Please design the lid that closes the top of the crawler's sealed hull. Datum: the middle of the hull's opening, X forward.
- The opening is 320 x 68 mm with 11 mm corners; the hull is 92 mm wide. A 2 mm sealing cord lies in the hull's own groove, 2.5 mm wide, its centreline 2.75 mm outside the opening.
- M4 threads in the hull: X = 0, ±42, ±84, ±126 at Y ±41.5; X 167.5 at Y ±30; X −167.5 at Y ±20.
- Panel sockets with 6 mm of thread and their own O-rings: M16 x 1.5 at (109, −22); M12 x 1.5 at (84, 22), (84, −22) and (−65, 0). An M8 filling valve at (109, 22).
- Two feet stand on top along the rear four pairs of side screws and bring 220 N in a knock.
- The head's housing begins at X = 178.

It sees spray and standing water. 50 a year.

The lid has to press evenly on a cord and carry five threaded fittings, so I make it a flat plate. The groove is already in the hull, and a plain underside is the easiest face to keep true. I mill it from 6061 and anodise it.

The plate is 344 x 92 mm, a 12 mm rim all round the opening, and ends 6 mm short of the head's housing. It is 6 mm thick because the sockets have 6 mm of thread: they screw straight into the plate, with no nuts inside a closed hull, and their O-rings seal on its top.

The eighteen screw holes are 4.5 mm. Those along the sides start 39.25 mm from the centreline and the groove ends at 38 mm, so every screw stays outside the seal. The feet's screws stand over the hull's 12 mm side walls, so the 220 N goes down into the walls and does not bend the plate.

The part in CadQuery (millimetres):

```python
"""Lid."""

import cadquery as cq

CLEARANCE = {2: 2.4, 2.5: 2.9, 3: 3.4, 4: 4.5, 5: 5.5, 6: 6.6, 8: 9}  # ISO 273
LARGE_JOINT = (16, 19, 12, 1, 30)
LEAD_JOINT = (12, 15, 8, 1, 22)
BOTH = (1, -1)
HULL_Y = 46
CAVITY_X = -35
CAVITY_L = 320
LID_T, LID_RIM, LID_SCREW_INSET, LID_SCREW_PITCH = 6, 12, 4.5, 42
LID_SCREW_Y, LID_END_X = HULL_Y - LID_SCREW_INSET, CAVITY_L / 2 + LID_RIM - LID_SCREW_INSET
LID_ROW = [CAVITY_X + k * LID_SCREW_PITCH for k in range(-3, 4)]
FOOT_ROW = LID_ROW[:4]  # these screws also hold the payload's foot angles
LID_SCREWS = [(x, s * LID_SCREW_Y) for x in LID_ROW[4:] for s in BOTH] + [(CAVITY_X + k * LID_END_X, s * y) for k, y in zip(BOTH, (30, 20)) for s in BOTH]
FOOT_SCREWS = [(x, s * LID_SCREW_Y) for s in BOTH for x in FOOT_ROW]
POWER_PORT, LEAD_PORTS, VALVE_AT = (74, -22), {"trigger": (49, 22), "stop": (49, -22), "head": (-100, 0)}, (74, 22)


piece = (
    cq.Workplane("XY")
    .box(CAVITY_L + 2 * LID_RIM, 2 * HULL_Y, LID_T, centered=(True, True, False))
    .edges("|Z")
    .fillet(6)
    .faces(">Z")
    .workplane(origin=(0, 0, LID_T))
    .pushPoints([(x - CAVITY_X, y) for x, y in LID_SCREWS + FOOT_SCREWS])
    .hole(CLEARANCE[4])
)
for m, ports in ((LARGE_JOINT[0], [POWER_PORT]), (LEAD_JOINT[0], LEAD_PORTS.values()), (8, [VALVE_AT])):  # threads for sockets and valve
    piece = piece.pushPoints([(x - CAVITY_X, y) for x, y in ports]).hole(m)

result = piece
```
